This part closes one side of a vane pump's rotor, lets out oil at 160 bar, which also presses it on the rotor's oval ring, and feeds that oil under the vanes at 14 mm radius. From the shaft axis and the ring's side face, it floats in a 65 mm bore, with a spring (24 mm outside, 18 mm inside) on it at 12 mm and two 4 mm dowels standing 4.5 mm into it at 28.5 mm radius. Outlet zones of 56° lie at 22 mm radius in line with the dowels, inlet zones a quarter turn away at 25 mm, filled through ring holes of up to 3.5 mm at 28.5 mm; the rotor, 0.04 mm narrower than the ring, faces the same ports and a 19 mm bore on its other side and turns either way in mineral oil at 80 °C; 3,000 a year.

Windows, pockets and grooves all run square to the working face, so a press can form them: the plate is sintered steel, steam treated, with face and rim ground. Only the small round holes are drilled.

Oil on the back pushes with up to π/4 × 64.94² × 16 MPa = 53 kN, partly balanced from the front. At 12 mm thick the plate should bow by no more than about 0.013 mm, an estimate still to be tested, against 0.04 mm of side clearance.

Two windows, 5 mm wide, let the oil out. Tapered notches at both ends soften the pressure rise in either direction. The inlet pockets are 3 mm deep and reach out to 30.5 mm radius, which covers the ring's holes. Four 2.5 mm holes, just outside the spring, feed the vane-root groove. A 19 mm recess matches the bore on the rotor's other side, to balance the pressure there.

The rim has 0.06 mm of play and the dowel holes 0.1 mm, so the plate can settle on the ring. A 17 mm spigot centres the spring.

The model, in OpenSCAD:

```openscad
// Rear plate.

$fn = 96;

pin_d = 4;
pin_length = 35;
width = 26;  // of the rear cam ring
root_d = 3;
feed_r = 14;
inlet_r = 25;
inlet_w = 11;
outlet_r = 22;
outlet_w = 5;
hole_r = 28.5;
plate_d = 65;
bore = 19;

DWELL = 34;
PLATE_T = 12;
PLATE_PLAY = 0.06;
// in the plate's face
POCKET_H = 3;
GROOVE_H = 1.5;
FEED_D = 2.5;
NOTCH_R = 2;
RIM_LEAD = [0.35, 1.3];  // lead-in on the plate, radial and axial
// centres the rear spring
SPIGOT_D = 17;
SPIGOT_H = 5;
PIN_PLAY = 0.1;
REAM_STOCK = 0.2;
REAM_SHORT = 0.7;
DRILL_POINT = 140;

pin_depth = (pin_length - width) / 2 + 0.5;
eps = 0.01;


// A blind hole down from z = 0, with its drill point and its reamed mouth.
module drilled(d, depth, thread_d, thread) {
    rotate_extrude()
        polygon([
            [0, eps], [thread_d / 2, eps], [thread_d / 2, -thread], [d / 2, -thread],
            [d / 2, -depth], [0, -depth - d / 2 / tan(DRILL_POINT / 2)]
        ]);
}

module pin_hole() {
    drilled(pin_d + PIN_PLAY - REAM_STOCK, pin_depth + REAM_SHORT, pin_d + PIN_PLAY, pin_depth);
}

// Half the angle of a kidney's centre line: with its round ends it spans one ramp of the cam.
function port_arc(r, width) = (90 - DWELL) / 2 - asin(width / 2 / r);

function polar(r, a) = [r * cos(a), r * sin(a)];

module kidneys(r, width, turn) {
    arc = port_arc(r, width);
    n = $fn / 2;
    for (middle = [turn, turn + 180])
        rotate(middle)
            polygon([
                for (i = [1 : n - 1]) polar(r + width / 2, -arc + 2 * arc * i / n),
                for (i = [0 : n]) polar(r, arc) + polar(width / 2, arc + 180 * i / n),
                for (i = [1 : n - 1]) polar(r - width / 2, arc - 2 * arc * i / n),
                for (i = [0 : n]) polar(r, -arc) + polar(width / 2, 180 - arc + 180 * i / n)
            ]);
}

// The groove that feeds the vane roots.
module feed_groove() {
    difference() {
        circle(feed_r + root_d / 2);
        circle(feed_r - root_d / 2);
    }
}

// The plate's working face is z = 0.
module plate_blank() {
    r = (plate_d - PLATE_PLAY) / 2;
    arc = port_arc(outlet_r, outlet_w);
    back = PLATE_T + SPIGOT_H;
    difference() {
        rotate_extrude()
            polygon([
                [0, 0], [r, 0], [r, PLATE_T - RIM_LEAD[1]], [r - RIM_LEAD[0], PLATE_T],
                [SPIGOT_D / 2, PLATE_T], [SPIGOT_D / 2, back], [0, back]
            ]);
        translate([0, 0, -eps]) {
            linear_extrude(PLATE_T + 2 * eps) kidneys(outlet_r, outlet_w, 90);
            linear_extrude(POCKET_H + eps) kidneys(inlet_r, inlet_w, 0);
            linear_extrude(GROOVE_H + eps) feed_groove();
            // as wide as the housing's bore on the rotor's other side
            cylinder(d = bore, h = GROOVE_H + eps);
        }
        // notches soften the pressure rise, in either direction of rotation
        for (hand = [1, -1], turn = [90, 270])
            rotate(turn + hand * arc)
                translate([outlet_r + 1, 0, -NOTCH_R / 4])
                    rotate([-90 * hand, 0, 0])
                        cylinder(r1 = NOTCH_R, r2 = NOTCH_R / 5, h = outlet_w);
    }
}

module feed_holes() {
    for (a = [45 : 90 : 315])
        rotate(a)
            translate([feed_r, 0, -eps])
                cylinder(d = FEED_D, h = PLATE_T + 2 * eps);
}


difference() {
    plate_blank();
    feed_holes();
    for (a = [90, 270])
        rotate(a)
            translate([hole_r, 0, 0])
                rotate([0, 180, 0])
                    pin_hole();
}
```
